- Keeps the front end of a camera battery down in its bay on the back of a motorized jib.
- Datum: the bay's closed end, at the level of its floor.
- Battery: 56.8 mm long, 38.4 wide, 21 high. It slides in lengthwise along the floor until it reaches the closed end, and a latch holds its other end.
- The plate round the bay stands 7 mm above the floor. It has two M3 holes, 11.5 mm outside the closed end and 5 mm to either side of the bay's middle.
- The battery should slide in without catching, yet not rattle off its contacts.
- Someone may pull up on the free edge with 20 N.
- Hands brush past it, so no sharp corners.
- Two per jib, 2,000 a year.

A strip with two bends does this: a foot on the plate, a wall, and a roof over the battery. It is cut by laser from 2 mm 5052-H32 sheet, which bends without cracking at an inside radius of 2 mm, and is black anodised. No tool has to be made for it but a setting gauge.

The roof's underside lies 21.3 mm above the bay's floor, so the battery has 0.3 mm of play. Bending alone doesn't hold that: with each bend true to half a degree, the roof's underside can sink by 24.5 x tan 1° = 0.43 mm where its lead-in begins, and the battery jams. So after bending, and before anodising, each hood is set to a gauge, with the roof's underside 14.1 to 14.6 mm above the foot's, which leaves 0.1 to 0.6 mm of play. It covers the first 24 mm of the battery, enough to keep it on its contacts while the latch holds the rest. The wall stands 1.5 mm outside the bay's end, so the bend's inner radius doesn't touch the battery.

The strip is 20 mm wide. A pull of 20 N at the edge acts 35.5 mm from the screws. There the two 3.4 mm holes leave 13.2 mm of width, less the broken edges, and the stress is 710 / 8.65 = 82 MPa, under half the yield strength. The corners are rounded to 2 mm. The laser leaves the edges sharp, so before anodising they are broken by 0.3 mm all round the strip. A square free edge would still catch the battery, which may have only 0.1 mm to pass under it, so that edge is chamfered by 1 mm underneath, to lead the battery in.

The model, in FreeCAD:

```python
"""Hood. Bent from strip; holds the front of a pack down on the floor of its bay.

x and y are measured from the origin of the jib's housing: the bay's closed end lies at x = -10, and its floor at y = 101.
x runs toward the bay's open end, y up from its floor, and z = 0 is the bay's middle.
"""

import FreeCAD as App
import Part
from FreeCAD import Vector

CLEAR = {3: 3.4, 4: 4.5, 5: 5.5, 6: 6.6, 8: 9}
CASE_Y1 = 95
BATTERY_T = 13
PACK_H = 21
PACK_PLAY = 0.3
BAY_X = -10
BAY_Y = 101
HOOD_W, HOOD_T, HOOD_X0, HOOD_X1, HOOD_BACK_X, HOOD_SCREWS = 20, 2, -25.5, 14, BAY_X - 1.5, [(-21.5, -5), (-21.5, 5)]
HOOD_EDGE, HOOD_LEAD_IN = 0.3, 1  # comes off the laser's sharp edges, and off the free edge underneath
Y = Vector(0, 1, 0)


def nearest(shapes, *points):
    return [min(shapes, key=lambda s: s.CenterOfMass.distanceToPoint(Vector(*p))) for p in points]


HOOD_Y0, HOOD_Y1 = CASE_Y1 + BATTERY_T, BAY_Y + PACK_H + PACK_PLAY  # undersides of foot and roof; after bending they are set to a gauge, 14.1 to 14.6 apart

t, x = HOOD_T, HOOD_BACK_X
section = [(HOOD_X0, HOOD_Y0), (x, HOOD_Y0), (x, HOOD_Y1), (HOOD_X1, HOOD_Y1), (HOOD_X1, HOOD_Y1 + t), (x - t, HOOD_Y1 + t), (x - t, HOOD_Y0 + t), (HOOD_X0, HOOD_Y0 + t)]
wire = Part.makePolygon([Vector(u, v, -HOOD_W / 2) for u, v in section + section[:1]])
hood = Part.Face(wire).extrude(Vector(0, 0, HOOD_W))
hood = hood.makeFillet(2 * t, nearest(hood.Edges, (x, HOOD_Y0, 0), (x - t, HOOD_Y1 + t, 0)))
hood = hood.makeFillet(t, nearest(hood.Edges, (x - t, HOOD_Y0 + t, 0), (x, HOOD_Y1, 0)))

corners = [(u, v + t / 2, w) for u, v in [(HOOD_X0, HOOD_Y0), (HOOD_X1, HOOD_Y1)] for w in (-HOOD_W / 2, HOOD_W / 2)]
hood = hood.makeFillet(t, nearest(hood.Edges, *corners))
hood = hood.makeChamfer(HOOD_EDGE, nearest(hood.Edges, (HOOD_X1, HOOD_Y1, 0), (HOOD_X1, HOOD_Y1 + t, 0)))  # from the free end, both chamfers run on round the whole strip

# leads the battery in under the free edge
lead_in = [
    Vector(HOOD_X1 - 2 * HOOD_LEAD_IN, HOOD_Y1 - HOOD_LEAD_IN, -HOOD_W),
    Vector(HOOD_X1 + HOOD_LEAD_IN, HOOD_Y1 - HOOD_LEAD_IN, -HOOD_W),
    Vector(HOOD_X1 + HOOD_LEAD_IN, HOOD_Y1 + 2 * HOOD_LEAD_IN, -HOOD_W),
]
hood = hood.cut(Part.Face(Part.makePolygon(lead_in + lead_in[:1])).extrude(Vector(0, 0, 2 * HOOD_W)))

for u, v in HOOD_SCREWS:
    hood = hood.cut(Part.makeCylinder(CLEAR[3] / 2, t, Vector(u, HOOD_Y0, v), Y))

result = hood
Part.show(result)
```
